Between the cover and cup of a micro servo, both 21.7 × 10.7 mm inside, this part holds the motor, gear supports and potentiometer, and sheds 1.2 W. From the centre of its upper seam, z up, the 22.9 × 11.9 mm case has its lower seam at −10.6 and M1.2 screws at (±10.45, ±4.95). The motor (Ø10 × 15, nose Ø4 × 0.6) has its shoulder at x −5.8, z −1.6; its Ø2.52 pinion reaches z 1.1 and drives a Ø9.27 wheel at x −0.3, z 0.55 to 1.15. A Ø1 pin stands at x −5.9 inside a gear hollowed Ø6 up to z 3.1; a Ø2.53 × 1.75 bush tops out at x −0.3, z 0.45, sharing 265 N with the cover; a 2 × 5 × 2.5 bearing tops out at x 5.7, z 0.4, above a Ø8 × 2.5 potentiometer whose top is at −2.6. The potentiometer's back plate, 7.9 × 9.2 × 0.5 from x 0.7, is held by two thread-forming M1.2 × 3 screws at (2.1, ±3.6). At the lower seam the lead's grommet has a catch 5.4 wide, which hooks behind the end wall from x 10.85 to 9.35 and reaches up to z −9.6. Yearly need: 10,000.

Every gear centre depends on this piece, and it is also the motor's heat sink, so it is milled from 6061-T6.

The motor's bore is Ø10.1, which leaves a film for bonding and 0.9 of wall at the sides. The bore doesn't centre the motor; a Ø4.01 seat for the nose does. Above it a Ø2.9 room takes the pinion up to z 1.4.

The Ø1 pin has to stand over that pinion. A tower of Ø5.4, 3 high, carries it with 0.3 of air inside the hollow gear, and is cut away toward the driven wheel. The pin's bore steps down at z 1.7, above the pinion's room.

Bearing and bush share a boss 0.4 high, low enough to pass under the wheel. The bearing sits on a shoulder that touches its outer ring only. A pocket from below holds the potentiometer in a Ø8.02 seat. Lips 0.6 high locate cover and cup with 0.04 of play.

The model, in CadQuery:

```python
"""Middle."""

import cadquery as cq

LENGTH, WIDTH, CORNER_R = 22.9, 11.9, 1
MIDDLE_H = 10.6
WALL = 0.6
INSIDE_R = 1.3  # inside corners, for a 2.5 cutter
PILLAR_R = 1.2  # metal round each case screw
LIP_H, LIP_W, LIP_PLAY = 0.6, 0.4, 0.04
LEAD_IN, FINE_LEAD_IN, BREAK = 0.3, 0.15, 0.1  # mouths and ends: in the case; on pins, stubs and bushes; where the wall is thinnest
POCKET_X = 0.1  # the room under the potentiometer begins here
CHANNEL_W = 6.4  # the spigot is cut away where motor and grommet come close
SCREWS_X, SCREWS_Y = LENGTH - 2 * CORNER_R, WIDTH - 2 * CORNER_R
SCREW_HOLE_D = 1.3
PILOT_D = 1.1
POT_SCREW_L = 3  # two short M1.2 screws hold the potentiometer

FIRST_CENTRES = 5.5
WHEEL_MODULE, WHEEL_TEETH, WHEEL_SHIFT = 0.2, 44, 0.17
WHEEL_TIP_D = WHEEL_MODULE * WHEEL_TEETH + 2 * WHEEL_MODULE * (1 + WHEEL_SHIFT)
PIN_CENTRES = 5.6
LAST_CENTRES = 6
OUTPUT_X = 5.7
CENTRE_X = OUTPUT_X - LAST_CENTRES
FAR_X = CENTRE_X - PIN_CENTRES
MOTOR_X = CENTRE_X - FIRST_CENTRES
CENTRE_PIN_L = 8.5
FAR_PIN_D = 1
PIN_TOP = 7.2
PIN_PRESS = 0.01
END_PLAY = 0.1
TOWER_PILOT_D = 0.9
FAR_PIN_STEP = 1.7
BUSH_D, BUSH_BOSS_W, BUSH_TOP = 2.5, 4, 0.45
TOWER_D, TOWER_H, TOWER_CLEAR = 5.4, 3, 0.15  # inside the hollow gear, it carries the 1 mm pin over the motor pinion
PINION_ROOM_D, PINION_ROOM_TOP = 2.9, 1.4
DECK_BUSH_L = BUSH_TOP - PIN_TOP + CENTRE_PIN_L
LOWER_BEARING = (2, 5, 2.5)
SEAT_PRESS = 0.01
LOWER_BOSS_D, LOWER_BOSS_H = 6, 0.4
LOWER_BEARING_Z = LOWER_BOSS_H - LOWER_BEARING[2]
SHOULDER_W = 0.4
POT_TOP = LOWER_BEARING_Z - 0.5
MOTOR_D = 10
MOTOR_TOP = -1.6
MOTOR_PLAY = 0.1
MOTOR_NOSE_D = 4
MOTOR_NOSE_H = 0.6
NOSE_PLAY, REAMER_STOCK, REAMER_ROOM = 0.01, 0.2, 0.5  # the nose, which holds the shaft's bearing, centres the motor in a reamed seat
NOSE_SEAT_TOP = MOTOR_TOP + MOTOR_NOSE_H + END_PLAY
POT_D, POT_H, POT_PLAY = 8, 2.5, 0.02  # its round body is centred by the seat, and its back plate is screwed to the pocket's roof
POT_HOLES = [(-3.6, side * 3.6) for side in (-1, 1)]
POCKET_TOP = POT_TOP - POT_H
RECESS_L, RECESS_R, RECESS_H = 2.4, 0.8, 1.1  # for the grommet's catch


def level(z, x=0):
    return cq.Workplane("XY", origin=(x, 0, z))


def room_outline(inset=0, corner_r=None):
    """The inside of cover and cup, which swings round the four screw pillars; inset gives the lips and the pocket."""
    return (
        cq.Sketch()
        .rect(LENGTH - 2 * (WALL + inset), WIDTH - 2 * (WALL + inset))
        .rarray(SCREWS_X, SCREWS_Y, 2, 2)
        .circle(PILLAR_R + inset, mode="s")
        .reset()
        .clean()
        .vertices()
        .fillet(corner_r or INSIDE_R - inset)
        .reset()
    )


def pocket_outline():
    return (
        room_outline(LIP_PLAY + LIP_W, INSIDE_R)
        .push([(POCKET_X - LENGTH / 2, 0)])
        .rect(LENGTH, WIDTH, mode="s")
        .reset()
        .vertices("<X")
        .fillet(INSIDE_R)
        .reset()
    )


def recess_outline():
    return (
        cq.Sketch()
        .push([(LENGTH / 2 - WALL - RECESS_L / 2, 0)])
        .rect(RECESS_L, CHANNEL_W)
        .reset()
        .vertices()
        .fillet(RECESS_R)
        .reset()
    )


def lower_boss():
    """The lower bearing's boss, with an arm under the driven wheel that holds the bush."""
    arm = (
        level(0, CENTRE_X + LAST_CENTRES / 2)
        .slot2D(LAST_CENTRES + BUSH_BOSS_W, BUSH_BOSS_W)
        .extrude(LOWER_BOSS_H)
    )
    inner_corners = cq.selectors.BoxSelector(
        (CENTRE_X + 1, -LOWER_BOSS_D, 0.1 * LOWER_BOSS_H),
        (OUTPUT_X - 1, LOWER_BOSS_D, 0.9 * LOWER_BOSS_H),
    )
    return (
        level(0, OUTPUT_X)
        .circle(LOWER_BOSS_D / 2)
        .extrude(LOWER_BOSS_H)
        .union(arm)
        .edges("|Z")
        .edges(inner_corners)
        .fillet(0.8)
    )


def tower_outline():
    """Round inside the hollow gear, and cut away toward the driven wheel."""
    return (
        cq.Sketch()
        .push([(FAR_X, 0)])
        .circle(TOWER_D / 2)
        .reset()
        .push([(CENTRE_X, 0)])
        .circle(WHEEL_TIP_D / 2 + TOWER_CLEAR, mode="s")
        .reset()
        .clean()
        .vertices()
        .fillet(0.3)
        .reset()
    )


foot = -MIDDLE_H - LIP_H
middle = (
    level(0)
    .rect(LENGTH, WIDTH)
    .extrude(-MIDDLE_H)
    .edges("|Z")
    .fillet(CORNER_R)
    .copyWorkplane(level(0))
    .rarray(SCREWS_X, SCREWS_Y, 2, 2)
    .cskHole(SCREW_HOLE_D, SCREW_HOLE_D + 2 * BREAK, 90)
)

# Deck: the lip that locates the cover, the boss of bearing and bush, and the tower
lip = (
    level(0)
    .placeSketch(room_outline(LIP_PLAY))
    .extrude(LIP_H)
    .faces(">Z")
    .edges()
    .chamfer(BREAK)
    .cut(level(0).placeSketch(room_outline(LIP_PLAY + LIP_W)).extrude(LIP_H))
)
middle = (
    middle.union(lip)
    .union(lower_boss())
    .union(level(0).placeSketch(tower_outline()).extrude(TOWER_H))
    .copyWorkplane(level(LOWER_BOSS_H, CENTRE_X))
    .cskHole(BUSH_D, BUSH_D + 2 * FINE_LEAD_IN, 90, LOWER_BOSS_H - BUSH_TOP + DECK_BUSH_L)
    .copyWorkplane(level(TOWER_H, FAR_X))
    .cskHole(FAR_PIN_D - PIN_PRESS, FAR_PIN_D + 2 * BREAK, 90, TOWER_H - FAR_PIN_STEP)
    .copyWorkplane(level(TOWER_H, FAR_X))
    .hole(TOWER_PILOT_D, TOWER_H - PINION_ROOM_TOP)
)

# Seat of the MR52 bearing
_, seat_d, seat_h = LOWER_BEARING
middle = (
    middle.copyWorkplane(level(LOWER_BOSS_H, OUTPUT_X))
    .cboreHole(seat_d - 2 * SHOULDER_W, seat_d - SEAT_PRESS, seat_h)
    .cut(
        cq.Solid.makeCone(
            seat_d / 2 - LEAD_IN,
            seat_d / 2 + LEAD_IN,
            2 * LEAD_IN,
            cq.Vector(OUTPUT_X, 0, LOWER_BOSS_H - 2 * LEAD_IN),
        )
    )
)

# Spigot that locates the cup
spigot = room_outline(LIP_PLAY).rect(LENGTH, CHANNEL_W, mode="s")
middle = middle.union(level(-MIDDLE_H).placeSketch(spigot).extrude(-LIP_H))

# Motor bore, the seat of its nose, and the room of its pinion, which opens toward the driven wheel
bore_r = (MOTOR_D + MOTOR_PLAY) / 2
motor = level(foot, MOTOR_X)
middle = (
    middle.copyWorkplane(motor)
    .circle(bore_r)
    .cutBlind(MOTOR_TOP - foot)
    .cut(cq.Solid.makeCone(bore_r + BREAK, bore_r, BREAK, cq.Vector(MOTOR_X, 0, foot)))
    .copyWorkplane(motor)
    .circle((MOTOR_NOSE_D + NOSE_PLAY) / 2)
    .cutBlind(NOSE_SEAT_TOP - foot)
    .copyWorkplane(motor)
    .circle((MOTOR_NOSE_D - REAMER_STOCK) / 2)
    .cutBlind(NOSE_SEAT_TOP + REAMER_ROOM - foot)
    .copyWorkplane(motor)
    .circle(PINION_ROOM_D / 2)
    .cutBlind(PINION_ROOM_TOP - foot)
)

# Pocket, with the grommet's recess, the potentiometer's seat and the pilots of its screws
seat_r = (POT_D + POT_PLAY) / 2
pocket_roof = level(POCKET_TOP, OUTPUT_X)
middle = (
    middle.cut(level(foot).placeSketch(pocket_outline()).extrude(POCKET_TOP - foot))
    .cut(level(-MIDDLE_H).placeSketch(recess_outline()).extrude(RECESS_H))
    .copyWorkplane(pocket_roof)
    .circle(seat_r)
    .cutBlind(POT_H + END_PLAY)
    .cut(
        cq.Solid.makeCone(
            seat_r + FINE_LEAD_IN, seat_r, FINE_LEAD_IN, cq.Vector(OUTPUT_X, 0, POCKET_TOP)
        )
    )
    .copyWorkplane(pocket_roof)
    .pushPoints(POT_HOLES)
    .circle(PILOT_D / 2)
    .cutBlind(POT_SCREW_L)
)

result = middle
```
